A tenor trombone's slide section joins its bell section through this hollow male joint, which carries the breath and is made and undone by hand. Distances run along its axis from the middle of the tightened nut, positive toward the slide. The bell's socket tapers 1:30 on diameter, is 14.93 mm wide at its mouth at -2.25 mm, and is clear down to -36 mm; the captive nut is threaded M19 x 0.75 from -2.25 to +5.75 mm and pulls with up to 500 N. A brace foot coped for a 15.4 mm cylinder sits at +24.5 mm, a barrel bored 15.5 mm covers +31.5 to +54 mm, and a slide tube, 13.5 mm outside and 12.9 mm inside, enters from +54 to +39 mm. Breath water wets the bore. We need 4,000 a year.

The joint must seal, resist turning and still release, so the nose is a 1:30 taper, 14 mm at the tip and 15 mm after 30 mm. Its tip stops 6 mm short of the socket's end, which leaves room to draw in.

Behind it stands 5.5 mm of M19 x 0.75 thread, about seven turns. The nut's 500 N passes through the 15 mm root of the taper, where 46 mm² of metal remains round the bore: 11 MPa.

The bore is 12.9 mm, the same as the slide tube's, so the air meets no step. The tube sits in a 13.6 mm socket, 15 mm deep, with 0.1 mm for solder and 0.9 mm of wall round it. The 15.4 mm body suits the brace foot and the barrel.

I turn it from C360 hollow bar, body and bores first, then the taper and thread together so that they run true to each other.

The model, in OpenSCAD:

```openscad
// Tenon. Its tip is at z = 0 and z runs toward the slide; the middle of the tightened nut is at z = 30.

$fn = 96;

SOLDER = 0.1;  // play of a soldered socket, on the diameter
EDGE = 0.3;  // bevel from the neck down to the body
FINE_EDGE = 0.2;  // rounding of the tip
THREAD_D = 19;
RELIEF_D = 18;
BORE = 12.9;
INNER_D = 13.5;
INNER_X = 39;
GRIP_D = 15.4;
FLOOR_X = 54;
TENON_TIP_D = 14;
TENON_L = 30;
TENON_TAPER = 1 / 30;
TENON_THREAD_L = 5.5;
TENON_NECK_D = 16;
TENON_NECK_X = 11.5;

root = TENON_TIP_D + TENON_L * TENON_TAPER;
thread_end = TENON_L + TENON_THREAD_L;
neck_end = TENON_L + TENON_NECK_X;
seat = TENON_L + INNER_X;
end = TENON_L + FLOOR_X;

// A turned piece, from corners [diameter, z].
module turned(corners) {
    rotate_extrude()
        polygon([for (c = corners) [c[0] / 2, c[1]]]);
}

// outer edge of the tip, an arc tangent to the end face and the taper
slope = atan(TENON_TAPER / 2);
tip_arc_d = TENON_TIP_D + FINE_EDGE * TENON_TAPER - 2 * FINE_EDGE / cos(slope);
tip_steps = 12;
tip_edge = [
    for (i = [0 : tip_steps])
        let (a = -90 + (90 - slope) * i / tip_steps)
        [tip_arc_d + 2 * FINE_EDGE * cos(a), FINE_EDGE * (1 + sin(a))]
];

module tenon() {
    turned(concat(
        [[BORE, 0]],
        tip_edge,
        [
            [root, TENON_L],
            [RELIEF_D, TENON_L],
            [THREAD_D, TENON_L + 0.5],
            [THREAD_D, thread_end],
            [TENON_NECK_D, thread_end],
            [TENON_NECK_D, neck_end],
            [GRIP_D, neck_end + EDGE],
            [GRIP_D, end],
            [INNER_D + SOLDER, end],
            [INNER_D + SOLDER, seat],
            [BORE, seat],
        ]
    ));
}

tenon();
```
